- Turns the dosing screw of a sugar canister, and lets a light barrier count its movement: 12 counts a turn.
- Datum: the gearmotor's front face; distances along its shaft.
- Motor shaft: 8 mm, ends at 20 mm, with a flat 1 mm deep from 5 mm on.
- Dosing screw: an acetal tang 10 mm wide and 3.8 mm thick, whose end is at 28 mm. The canister is pulled straight off for cleaning and must find its place again.
- Light barrier: fixed above the shaft, with its gap from 8 to 13.5 mm. It reaches in to a radius of 19 mm; its gap is closed at 25 mm.
- The canister's wall is at 37 mm.
- Torque: 0.8 N m, 1.5 N m at the motor's peak; 60 rpm.
- Dry room with some sugar dust.
- Four a machine, 800 a year.

Shaft hub, counting disc and driving slot are one piece of 6061, so the count can't slip against the screw. It is turned, then slotted on the mill.

The body is 20 mm across and 28 mm long, from 6 to 34 mm. An M4 set screw bears on the shaft's flat. The far end has an open slot 4 mm wide and 7 mm deep. The tang slides in with 0.2 mm of play and overlaps it by 6 mm, so the canister needs no tool here.

The tang bears only outside the 8 mm bore. At 1.5 N m each side takes about 177 N on 1.5 x 6 mm, or 20 MPa, which acetal bears.

The disc is 46 mm across and 1.5 mm thick, in the middle of the barrier's gap with 2 mm on each side. Twelve slots, 4 mm wide, run in to a radius of 17 mm, past the beam.

The part in build123d (millimetres):

```python
"""Coupling. z = 0 is its motor end, 6 mm in front of the gearmotor's face."""

import math
from build123d import *

GEAR_SHAFT = 8
COUPLING_L = 28
DISC_D = 46
DISC_TEETH = 12


def level(z):
    return Plane.XY.offset(z)


def outline(points):
    """A face through corners (u, v) or (u, v, radius)."""
    spots = [Vector(p[0], p[1]) for p in points]
    ends, edges = [], []
    for k, here in enumerate(spots):
        radius = points[k][2] if len(points[k]) > 2 else 0
        back, ahead = (spots[k - 1] - here).normalized(), (spots[(k + 1) % len(spots)] - here).normalized()
        reach = radius / math.tan(math.radians(back.get_angle(ahead)) / 2) if radius else 0
        ends.append((here + back * reach, here + ahead * reach, -back))
    for k, (start, end, heading) in enumerate(ends):
        if (start - ends[k - 1][1]).length > 1e-6:
            edges.append(Edge.make_line(ends[k - 1][1], start))
        if (end - start).length > 1e-6:
            edges.append(Edge.make_tangent_arc(start, heading, end))
    face = Face(Wire(edges))
    return face if face.normal_at().Z > 0 else -face


def block(x0, x1, y0, y1, z0, z1, mode=Mode.ADD):
    with Locations(((x0 + x1) / 2, (y0 + y1) / 2, (z0 + z1) / 2)):
        Box(x1 - x0, y1 - y0, z1 - z0, mode=mode)


def drilled(place, d, depth, tip=118):
    """A blind hole that enters at a place against its z, and ends in the drill's point."""
    point = d / 2 / math.tan(math.radians(tip / 2))
    section = Plane.XZ * outline([(0, 1), (d / 2, 1), (d / 2, -depth), (0, -depth - point)])
    add(Solid.revolve(section, 360, Axis.Z).moved(place), mode=Mode.SUBTRACT)


def radial(r, z):
    """The place on a round piece's +y side from which a cross hole or a set screw enters."""
    return Pos(0, r, z) * Rot(-90, 0, 0)


def turned(profile):
    """A round body about z, from its half section (radius, z)."""
    revolve(Plane.XZ * outline(profile), Axis.Z)


DISC_Z, COUPLING_SET, DOG_W, DOG_DEPTH = (4, 5.5), 10, 4, 7  # the disc's faces and the set screw, from the motor end; the driving slot's width and depth


def coupling_profile():
    outside = [(9.5, 0), (10, 0.5), (10, DISC_Z[0]), (DISC_D / 2, DISC_Z[0]), (DISC_D / 2, DISC_Z[1]), (10, DISC_Z[1]), (10, COUPLING_L - 0.5), (9.5, COUPLING_L)]
    return outside, [(GEAR_SHAFT / 2 + 0.4, 0), (GEAR_SHAFT / 2, 0.4), (GEAR_SHAFT / 2, COUPLING_L)]


with BuildPart() as coupling:
    outside, inside = coupling_profile()
    turned(outside + inside[::-1])
    with BuildSketch(level(DISC_Z[0])):
        with PolarLocations(DISC_D / 2, DISC_TEETH, 180 / DISC_TEETH):
            SlotCenterToCenter(8, 4)  # the light barrier counts these gaps
    extrude(amount=DISC_Z[1] - DISC_Z[0], mode=Mode.SUBTRACT)
    block(-11, 11, -DOG_W / 2, DOG_W / 2, COUPLING_L - DOG_DEPTH, COUPLING_L, Mode.SUBTRACT)  # takes the sugar screw's tang
    drilled(radial(10, COUPLING_SET), 4, 6.8)

result = coupling.part
```
